- Holds the pivot of a sprung wheel link on a robot's chassis plate, and takes the blow when the link reaches either end of its swing.
- Datum: the plate's top face under the pivot; x along the pivot, y fore and aft.
- Pivot pin: 10 mm diameter, axis 19.5 up, 45 from its head to its clip.
- Link: 38 wide over its bush flanges. Its underside passes 8 above the plate. At the ends of its swing its 32 mm wide toe lands 24 ahead of the pivot, or its heel 23 behind it, 3 above the plate.
- Plate: four M4 threads at (±10, ±11), for M4x8 button screws with heads 7.6 across and 2.2 high.
- Worst load: 165 N upward at the tyre, 95 from the pivot and 61 outboard of the link's middle, with the toe on its stop.
- Indoors, some floor dust and damp. 80 a year.

The load closes inside this piece. With 165 N at 95 and the toe at 24, the toe presses down with 653 N and the pin pulls up with 818 N. A U of 3 mm S235 takes both: the ears hold the pin, and the floor under the toe lies on the chassis plate.

Shared evenly, that is 409 N an ear, but the tyre stands 61 outboard and the ears' middles are 41.6 apart. With the toe bearing evenly, 165 x 61 / 41.6 = 242 N more falls on the outer ear. It pulls with 651 N, 10.8 mm outside the screws. The floor is 56 mm wide, or 47 between the screw holes, so that is 7,030 / 70 = 100 MPa, well below the steel's 235. The 56 mm width also puts metal under both landing points.

The ears stand 38.6 apart inside, which leaves the link 0.3 a side, and 44.6 over the outside, which fits the pin. The screw heads lie under the link with almost 3 mm to spare, and about 1 at the end of its swing.

It is laser-cut and bent. Bending shifts holes, so both eyes are reamed in line afterwards. Zinc keeps rust off.

The part in FreeCAD (millimetres):

```python
"""Pivot bracket."""

import FreeCAD as App
import Part
from FreeCAD import Vector
import math

SIDES = (1, -1)  # an ear at each end of x
CLEAR = {2: 2.4, 2.5: 2.9, 3: 3.4, 4: 4.5, 5: 5.5, 6: 6.6, 8: 9}  # clearance holes
WHEEL_D = 205
AXLE_Z = WHEEL_D / 2


def corners(x, y):
    return [(x, y), (-x, y), (-x, -y), (x, -y)]


CHASSIS_Z = 61
CHASSIS_T = 4
FLOOR_Z = CHASSIS_Z + CHASSIS_T
LINK_T = 32
PIVOT_DROP = 18
BRACKET_HOLES = corners(10, 11)
BRACKET_T = 3
BUSH_FLANGE = 3
PIVOT_H = AXLE_Z - PIVOT_DROP - FLOOR_Z
PIVOT_SPAN = LINK_T + 2 * (BUSH_FLANGE + 0.3 + BRACKET_T)


def make_bend(side, half, t, r, w):
    """A quarter turn from the base up to the ear."""

    def point(radius, degrees):
        a = math.radians(degrees)
        return Vector(side * (half + radius * math.sin(a)), -w / 2, t + r - radius * math.cos(a))

    outer = Part.Arc(point(r + t, 0), point(r + t, 45), point(r + t, 90))
    inner = Part.Arc(point(r, 90), point(r, 45), point(r, 0))
    wire = Part.Wire([
        outer.toShape(),
        Part.makeLine(point(r + t, 90), point(r, 90)),
        inner.toShape(),
        Part.makeLine(point(r, 0), point(r + t, 0)),
    ])
    return Part.Face(wire).extrude(Vector(0, w, 0))


def make_ear(side, t, r, w):
    x, top = side * PIVOT_SPAN / 2, PIVOT_H + 14
    outline = [(-w / 2, t + r), (w / 2, t + r), (w / 2, PIVOT_H), (9, top), (-9, top), (-w / 2, PIVOT_H)]
    points = [Vector(x, y, z) for y, z in outline]
    ear = Part.Face(Part.makePolygon(points + points[:1])).extrude(Vector(-side * t, 0, 0))
    top_corners = [e for e in ear.Edges if e.CenterOfMass.z > top - 0.001 and abs(e.Length - t) < 0.001]
    return ear.makeFillet(8, top_corners)


def pivot_bracket():
    t, r, w = BRACKET_T, 3, 56
    half = PIVOT_SPAN / 2 - t - r
    base = Part.makeBox(2 * half, w, t, Vector(-half, -w / 2, 0))
    folds = []
    for s in SIDES:
        folds += [make_bend(s, half, t, r, w), make_ear(s, t, r, w)]
    bracket = base.multiFuse(folds).removeSplitter()

    holes = [Part.makeCylinder(CLEAR[4] / 2, t + 2, Vector(x, y, -1)) for x, y in BRACKET_HOLES]
    holes.append(Part.makeCylinder(10 / 2, PIVOT_SPAN + 2, Vector(-PIVOT_SPAN / 2 - 1, 0, PIVOT_H), Vector(1, 0, 0)))
    return bracket.cut(holes)


result = pivot_bracket()
Part.show(result)
```
